We need a support for the first two and the last two metres of a drive rack, on the outer side of a steel box beam. Datum is the beam's side and the rack's underside.

The bought rack is 29 × 29 mm in one-metre lengths. Its pitch line is 101.75 mm out and its back 75.75 mm out. Each length has eight M8 screws 125 mm apart, the first 62.5 mm from its end, and dowels 125 mm from both ends, all 84.75 mm out. The pinion pushes 12.8 kN along, 4.9 kN towards the beam and 4.5 kN up or down. Its guard passes 102.5 mm out.

Sensor leads, a home sensor's holder and an earth lead also need fixing here, though not all at both ends. All take M6 screws from below. Counted from where each two metres begin, the leads' clips sit at 600, 1,100 and 1,600 mm, on the last two metres also at 100, all 32 mm out. The holder is on the first two metres, at 255 mm, with screws 46 and 68 mm out; the earth lead is on the last two, at 1,885 mm and 30 mm out. One part for both ends, please: 120 a year.

The rack needs a true land and something solid behind it. I use S235 flat bar, 100 × 20 mm and 2,000 long, welded to the beam and milled only afterwards, together with the rail seats. Milling takes off 3 mm under the rack and leaves a shoulder against its back, so the 4.9 kN goes into steel and not into the screws.

Seventeen millimetres remain under the rack. The vertical 4.5 kN acts 102 mm from the beam; with 200 mm of bar helping, that is about 35 MPa at the root. When it acts upwards, the 4.9 kN adds to it: it pushes 21.5 mm above the middle of the bar, which is another 9 MPa. The 44 MPa together are little for S235. The bar's edge clears the guard by 2.5 mm.

Sixteen M8 threads and four 8 mm dowel holes follow the racks. The dowel holes are reamed through each rack once it is set to pitch. Seven M6 holes cover the fixings of both ends, so a few stay empty on each.

The model, in build123d:

```python
"""End rack seat."""

import math
from itertools import pairwise
from build123d import *

END_T = 15
NEAR_L = 2940
BED_Y0 = END_T
JOINT_Y = BED_Y0 + NEAR_L
BEAM_W = 140
BEAM_X = 380
BEAM_OUT = BEAM_X + BEAM_W / 2
MODULE = 3
TOOTH_PITCH = 10
PINION_TEETH, FELT_TEETH = 30, 18
PINION_R, FELT_R = (teeth * TOOTH_PITCH / (2 * math.pi) for teeth in (PINION_TEETH, FELT_TEETH))
PINION_X = -599.5
PITCH_X = PINION_X + PINION_R
RACK_L = 1000
RACK_W = 29
RACKS = 6
RACK_Y0 = 165
RACK_BACK = RACK_W - MODULE  # from the pitch line
RACK_HOLE_X = RACK_BACK - 9
RACK_HOLE_PITCH = 125
RACK_SCREW_YS = [(k + 0.5) * RACK_HOLE_PITCH for k in range(RACK_L // RACK_HOLE_PITCH)]
RACK_PIN_YS = (RACK_HOLE_PITCH, RACK_L - RACK_HOLE_PITCH)  # 8 mm dowels
LEDGE_W, LEDGE_T, LEDGE_STEP, LEDGE_END = 100, 20, 3, 2 * RACK_L  # rack seat on the left beam; the step is the rack's shoulder
RACK_Y1 = RACK_Y0 + RACKS * RACK_L
LEDGE_SPANS = list(pairwise((RACK_Y0, RACK_Y0 + LEDGE_END, JOINT_Y, RACK_Y1 - LEDGE_END, RACK_Y1)))
EARTH_ON_BED = (-480, RACK_Y1 - 115)
CLIP_X = -482
CLIP_PITCH = 500
CLIP_YS = [RACK_Y0 + 100 + k * CLIP_PITCH for k in range(1, RACKS * RACK_L // CLIP_PITCH)]
HOME_Y = 420
HOME_XS = (-496, -518)


def rack_seat_holes(*spans):
    """The rack's screw and dowel holes and the M6 holes of a seat that lies on these spans, as (x, y), y from the seat's start."""
    on = lambda points: sorted({(x, y - start) for start, end in spans for x, y in points if start < y < end})
    under_racks = lambda ys: [(PITCH_X + RACK_HOLE_X, RACK_Y0 + k * RACK_L + y) for k in range(RACKS) for y in ys]
    return on(under_racks(RACK_SCREW_YS)), on(under_racks(RACK_PIN_YS)), on([(x, HOME_Y) for x in HOME_XS] + [(CLIP_X, y) for y in CLIP_YS] + [EARTH_ON_BED])


def rack_seat(*spans):
    """Welded on the beam, then milled with the rail seats. z = 0 is the rack's land and y = 0 the bar's start; x is from the track's middle, so the beam's side lies at x = -450 and the bar stands out towards -X."""
    screws, pins, small = rack_seat_holes(*spans)
    length = spans[0][1] - spans[0][0]
    with BuildPart() as seat:
        with Locations((-BEAM_OUT, 0, LEDGE_STEP)):
            Box(LEDGE_W, length, LEDGE_T, align=(Align.MAX, Align.MIN, Align.MAX))
        with Locations((PITCH_X + RACK_BACK, 0, 0)):
            Box(LEDGE_W, length, LEDGE_STEP, align=(Align.MAX, Align.MIN, Align.MIN), mode=Mode.SUBTRACT)
        with Locations(*screws, *pins):  # M8; and 8 H7, reamed through each rack once it is set to pitch
            Hole(8 / 2)
        with Locations(*small):
            Hole(6 / 2)
    return seat.part


result = rack_seat(*LEDGE_SPANS[::3])
```
